- 5,000 a year, each joining a centrifuge's motor shaft to a rotor that the user removes without tools.
- Datum: the motor's mounting face, shaft upward. The shaft is 2.3 mm in diameter and ends at 12 mm; the bearing boss round it ends at 2 mm.
- Rotor socket: a cone 10 mm across at its mouth, at 9.5 mm, narrowing 20° a side to a ceiling at 14 mm, with two flats 6.15 mm apart. Above it, a 4.3 mm hole leads to the rotor's top face at 16 mm.
- A knob with an M4 × 0.5 thread, 4.45 mm deep, clamps that top face. It must find no thread if the rotor sits across the flats.
- A rubber collar of 14.4 mm bore surrounds the hub from 4.8 to 8.3 mm. The drive may swing about 1 mm (estimate).
- Worst load at 5,500 rpm: one unpaired strip, 0.0048 kg × 0.022 m × (576 rad/s)² = 35 N sideways, at 19 mm.
- Wiped with water and 70% ethanol.

Centring, driving and clamping are split between a cone, two flats and a threaded stud. The cone matches the socket and ends 0.3 mm below its ceiling, so the rotor seats on the taper. The flats, 6 mm apart, start 0.6 mm below the cone, which keeps the rotor off their ledges.

The stud stands 3.7 mm above the rotor, short of the knob's 4.45 mm thread, so the knob clamps before it bottoms. The cone is 4.2 mm high: a rotor set across the flats rides up by that much and hides the stud.

The unpaired strip tilts the hub with 35 × 16 = 560 N mm at the mouth of its bore. The bore therefore grips 9 mm of shaft, 0.02 mm tight, and leaves 1 mm to the motor's boss. A shoulder at its end sets the height.

Brass turns cleanly and does not rust when wiped. Outside and bore are turned in one chucking; the cone is then cut with the hub held on that outside, so it runs true to the shaft. The flats are milled after that.

The part in CadQuery (millimetres):

```python
"""Hub. Pressed on the motor shaft down to the floor of its bore. Its cone centres the rotor and its flats drive it.
z = 0 is the hub's lower end, 3 mm above the motor's mounting face"""

from math import radians, tan
import cadquery as cq

MOTOR_Z = 53
SHAFT_D, SHAFT_L, SHAFT_PRESS = 2.3, 12, 0.02
HUB_Z, HUB_D, HUB_PILOT, BREAK = 56, 10, 1.7, 0.3
CONE_H, CONE_ANGLE, CONE_FLATS, CONE_GAP = 4.2, 20, 6, 0.3
THREAD = 4
THREAD_OUT = 3.7
ROTOR_Z = 69
ROTOR_T = 2
SOCKET_H = CONE_H + CONE_GAP
HUB_L, CONE_Z, HUB_BORE_L = ROTOR_Z + THREAD_OUT - HUB_Z, ROTOR_Z - ROTOR_T - SOCKET_H - HUB_Z, MOTOR_Z + SHAFT_L - HUB_Z


def slope(degrees):
    return tan(radians(degrees))


top, small = CONE_Z + CONE_H, HUB_D / 2 - CONE_H * slope(CONE_ANGLE)
hub = (
    cq.Workplane("XZ")
    .polyline([(0, 0), (HUB_D / 2, 0), (HUB_D / 2, CONE_Z), (small, top), (THREAD / 2, top), (THREAD / 2, HUB_L), (0, HUB_L)])
    .close()
    .revolve(360, (0, 0), (0, 1))
    .faces(">Z")
    .edges()
    .chamfer(BREAK)
)
flats = (
    cq.Workplane("XY", origin=(0, 0, CONE_Z - 2 * CONE_GAP))
    .rarray(CONE_FLATS + HUB_D, 1, 2, 1)
    .rect(HUB_D, HUB_D)
    .extrude(HUB_L)
)
bore = cq.Workplane("XY").circle((SHAFT_D - SHAFT_PRESS) / 2).extrude(HUB_BORE_L)
pilot = cq.Workplane("XY").circle(HUB_PILOT / 2).extrude(HUB_BORE_L + 0.6)

result = hub.cut(flats).cut(bore).cut(pilot)
```
